A walking aid's leg hangs from a pivot axle at the hip, which is screwed to a plastic plate sewn on a cloth wrap. Screws that clamp plastic would work loose, so something has to stand between their heads and the axle. Heights are from the leg strut's inner face, outward.

- The axle's foot, 17.9 mm across, rests at z 4. It has three M4 threads on a radius of 5.4 mm.
- The plate's inner face is at z -2. Cloth lies on it, so nothing may stand proud there.
- Screws go in from the wearer's side, through a 21 mm hole in the cloth.
- The plate can give up a round space 26.3 mm across from z -2 to -0.5, and 21.2 mm from there to z 4.
- A 5 mm stop pin in the axle, 16.2 mm from the middle and midway between two of the threads, sits in a hole of the plate and fixes the axle's angle.
- The leg loads the pivot with 72 N at z 10, and may also pull it outward.
- Sweat reaches it. 300 are needed a year.

The clamped stack has to be metal from screw head to axle, so this is a solid disc, 6 mm high, that fills the space from z -2 to 4. It is turned from 7075 bar, then drilled, countersunk and anodised against sweat.

The body is 21 mm across, and it is bonded into the plate. The load tips it with 72 × 9 = 650 N mm, which the body's side and end faces pass into the plastic. On the wearer's side a flange of 26 mm, 1.5 thick, sits in a recess of the plate. If the leg is pulled outward, the flange bears on the plastic, so the bond does not carry the pull alone.

Three 4.5 mm holes match the axle's threads. The disc is round and does not find their angle by itself, so it is bonded with an axle screwed on and the stop pin in its hole, until the bond has set. Their countersinks are 9 mm wide, so the heads lie flush with the flange. They reach 9.9 mm from the middle, inside the 21 mm access hole, and leave about 0.4 mm between them.

The part in CadQuery (millimetres):

```python
"""Hip hub. Bonded into the hip plate, so that the axle's screws clamp metal on metal."""

import math
import cadquery as cq

LEAD_IN = 0.4
CLEAR = {2: 2.2, 2.5: 2.9, 3: 3.4, 4: 4.5, 5: 5.5}
SUNK_HEAD = 2.24  # ISO 10642, in diameters


def polar(r, angles, x=0):
    return [(x + r * math.cos(math.radians(a)), r * math.sin(math.radians(a))) for a in angles]


HIP_AXLE_FOOT = 4
HIP_SCREWS = polar(5.4, (60, 180, 300))
HIP_HUB = (21, 26, 1.5)  # across, flange, its thickness
HIP_PLATE_Z = -2


def turned(profile):
    """Revolves a list of (diameter, z) about z."""
    return cq.Workplane("XZ").polyline([(d / 2, z) for d, z in profile]).close().revolve(360, (0, 0, 0), (0, 1, 0))


HIP_HUB_PROFILE = [(HIP_HUB[0] - 2 * LEAD_IN, HIP_AXLE_FOOT), (HIP_HUB[0], HIP_AXLE_FOOT - LEAD_IN), (HIP_HUB[0], HIP_PLATE_Z + HIP_HUB[2]),
                   (HIP_HUB[1], HIP_PLATE_Z + HIP_HUB[2]), (HIP_HUB[1], HIP_PLATE_Z)]

result = (
    turned([(0, HIP_AXLE_FOOT), *HIP_HUB_PROFILE, (0, HIP_PLATE_Z)])
    .faces("<Z").workplane()
    .pushPoints(HIP_SCREWS)
    .cskHole(CLEAR[4], SUNK_HEAD * 4, 90)
)
```
